Inside a mobile robot, a thin plastic tray must be held at a set height above a sheet-metal bridge.

- Bridge: 3 mm sheet with a 4.5 mm hole; an M4 x 10 screw comes up from below.
- Tray: 2.5 mm floor with a 4.5 mm hole in an ear 16 mm wide; an M4 x 10 screw comes down from above.
- From the bridge's top to the tray's underside: 38 mm, both holes on one upright axis.
- Another upright, 22 mm thick, stands 22 mm away, axis to axis.
- It carries the tray's light weight and a hand leaning on it.
- Dry indoor air, some vibration.
- Two per robot, so 1,200 a year.

A spacer with a thread at each end does this job, turned from 12 mm bar in 6061. The length of 38 mm is the only size that matters, and facing both ends sets it.

At 12 mm the post stays inside the tray's 16 mm ear and 5 mm clear of its neighbour. It leaves 4 mm of wall round the M4 threads.

The screws reach 7 mm in from below and 7.5 mm from above. Each thread is 10 mm deep with a core hole running on to 12 mm, so neither screw can bottom before it clamps. The middle stays solid. Both rims have a 0.5 mm chamfer, which keeps burrs off the seating faces.

CAD program (build123d, mm):

```python
"""Liner post."""

from functools import cache
from build123d import *

FORE = (1, 0, 0)
LEFT = (0, 1, 0)
UP = (0, 0, 1)
DOWN = (0, 0, -1)
PITCH = {3: 0.5, 4: 0.7, 5: 0.8, 6: 1.0, 8: 1.25, 10: 1.5}  # metric coarse threads
LINER_Z = 184
BRIDGE_Z = 146
ON, UNDER = (Align.CENTER, Align.CENTER, Align.MIN), (Align.CENTER, Align.CENTER, Align.MAX)


def at(x, y, z, axis=UP, across=None):
    """A place whose z points along axis, and whose x points across."""
    return Plane((x, y, z), x_dir=across or (LEFT if abs(axis[0]) > 0.9 else FORE), z_dir=axis).location


def holes(places, d, depth):
    with Locations(*places):
        Cylinder(d / 2, depth, align=UNDER, mode=Mode.SUBTRACT)


def tapped(places, d, depth):
    """Blind threads; the core hole runs on by three pitches."""
    holes(places, d, depth)
    holes(places, round(d - PITCH[d] + 0.01, 1), depth + 3 * PITCH[d])


def post(length, d=12, threads=(4, 4), depth=10):
    """Tapped at its foot and its top; a short one is tapped through."""
    with BuildPart() as part:
        Cylinder(d / 2, length, align=ON)
        chamfer(part.edges().filter_by(GeomType.CIRCLE), 0.5)
        if length <= 2 * depth:
            holes([Pos(0, 0, length)], threads[0], length)
        else:
            for end, thread in zip((at(0, 0, 0, DOWN), Pos(0, 0, length)), threads):
                tapped([end], thread, depth)
    return part.part


@cache
def make_liner_post():
    return post(LINER_Z - BRIDGE_Z)


result = make_liner_post()
```
